Distances here count from the middle of a lens, 20 mm in diameter and 4 mm thick at the rim, which this part carries along a 29 mm bore in a zoom eyepiece. It travels 9.2 mm, pushed with about 1 N by two opposite pins with M2 x 0.4 stems, 2.5 mm long, 5.8 mm behind the datum. The push must not tip the lens. Ahead, 9 mm is free. From behind, a second carrier closes in until its face is 0.5 mm ahead of the datum. That carrier has a 23.2 mm bore, open until a 23.1 mm disc 2.9 mm behind the datum, and a 9 mm wide slot across it in line with the pins, open to 8.3 mm behind. The nitrogen filling must pass as the part slides. We build 20,000 eyepieces a year.

The difficulty is that the pins sit behind the lens, where the second carrier wants to be. I let two fingers, 6 mm wide, reach back into that carrier's slot and hold the pins. They end at 7.8 mm, 0.5 mm short of the slot's floor. Inside they are 23.4 mm apart, which clears the 23.1 mm disc.

The front is a full ring, 7 mm long, and in the plane of the fingers the part bears on 15.8 mm. With 0.06 mm of play it can lean by up to 0.5 degrees across that plane, but opposite pins don't tip it.

The lens is bonded in a 20.1 mm seat against a lip. The collar round it is 22.6 mm outside and enters the other carrier's bore. Two 1.5 mm holes in the web let the gas past.

It is turned from 6061 aluminium, milled beside the fingers with 1.6 mm root radii, and anodised black.

CAD program (CadQuery, mm):

```python
"""Front carrier."""

import cadquery as cq

EDGE = 0.3
FRONT_LENS_D = 20
LENS_PLAY = 0.1
GUIDE_BORE = 29
CARRIER_D, SEAT_EDGE, FRONT_PIN = GUIDE_BORE - 0.06, 0.15, 5.8
FRONT_START, FRONT_SEAT, FRONT_WEB, FRONT_COLLAR_D, FRONT_VENT = -8, 2, -1, 22.6, (12.15, 1.5)
FRONT_BORE = [(26, -FRONT_SEAT), (FRONT_LENS_D + LENS_PLAY, FRONT_SEAT), (FRONT_LENS_D - 1.6, 2.5), (23.4, FRONT_PIN + 2)]
FINGER_WIDTH = 6
FINGER_ROOT = 1.6
PIN_THREAD = (2, 0.4)


def stepped(steps, start=0, way=-1, edge=EDGE):
    """The outline of turned steps, outside (way -1) or inside (way 1), with the edges of its higher steps broken."""
    points = []
    for k, (d, end) in enumerate(steps):
        rises = [way * (steps[n][0] - d) if 0 <= n < len(steps) else 9 for n in (k - 1, k + 1)]
        first, last = (min(edge, rise / 4) if rise > 0.3 else 0 for rise in rises)
        points += [(d + 2 * way * first, start), (d, start + first), (d, end - last), (d + 2 * way * last, end)]
        start = end
    return list(dict.fromkeys(points))


def thread_mouth(size):
    """Diameter and depth of the counterbore that takes a rolled screw's run-out."""
    return size[0] + 0.1, size[1]


end = FRONT_BORE[-1][1]
outline = stepped([(CARRIER_D, end)], FRONT_START) + stepped(FRONT_BORE, FRONT_START, 1, SEAT_EDGE)[::-1]
carrier = (
    cq.Workplane("XZ")
    .polyline([(d / 2, z) for d, z in outline])
    .close()
    .revolve(360, (0, 0), (0, 1))
)

# what is milled away beside the fingers
web = cq.Workplane("XY", origin=(0, 0, FRONT_WEB))
fingers = web.rect(FINGER_WIDTH, 3 * CARRIER_D).extrude(end - FRONT_WEB)
room = (
    web.circle(CARRIER_D)
    .circle(FRONT_COLLAR_D / 2)
    .extrude(end - FRONT_WEB)
    .cut(fingers)
    .edges("|Z")
    .edges(cq.selectors.BoxSelector(
        (-FINGER_WIDTH, -CARRIER_D / 2, FRONT_WEB),
        (FINGER_WIDTH, CARRIER_D / 2, end),
    ))
    .fillet(FINGER_ROOT)
)
carrier = carrier.cut(room)

vents = (
    web.pushPoints([(FRONT_VENT[0], 0), (-FRONT_VENT[0], 0)])
    .circle(FRONT_VENT[1] / 2)
    .extrude(FRONT_SEAT, both=True)
)
carrier = carrier.cut(vents)

pins = cq.Workplane("XZ", origin=(0, 0, FRONT_PIN)).circle(PIN_THREAD[0] / 2).extrude(CARRIER_D, both=True)
carrier = carrier.cut(pins)
mouth_d, mouth_depth = thread_mouth(PIN_THREAD)
for way in 1, -1:
    mouth = (
        cq.Workplane("XZ", origin=(0, way * CARRIER_D / 2, FRONT_PIN))
        .circle(mouth_d / 2)
        .extrude(mouth_depth, both=True)
    )
    carrier = carrier.cut(mouth)

result = carrier
```
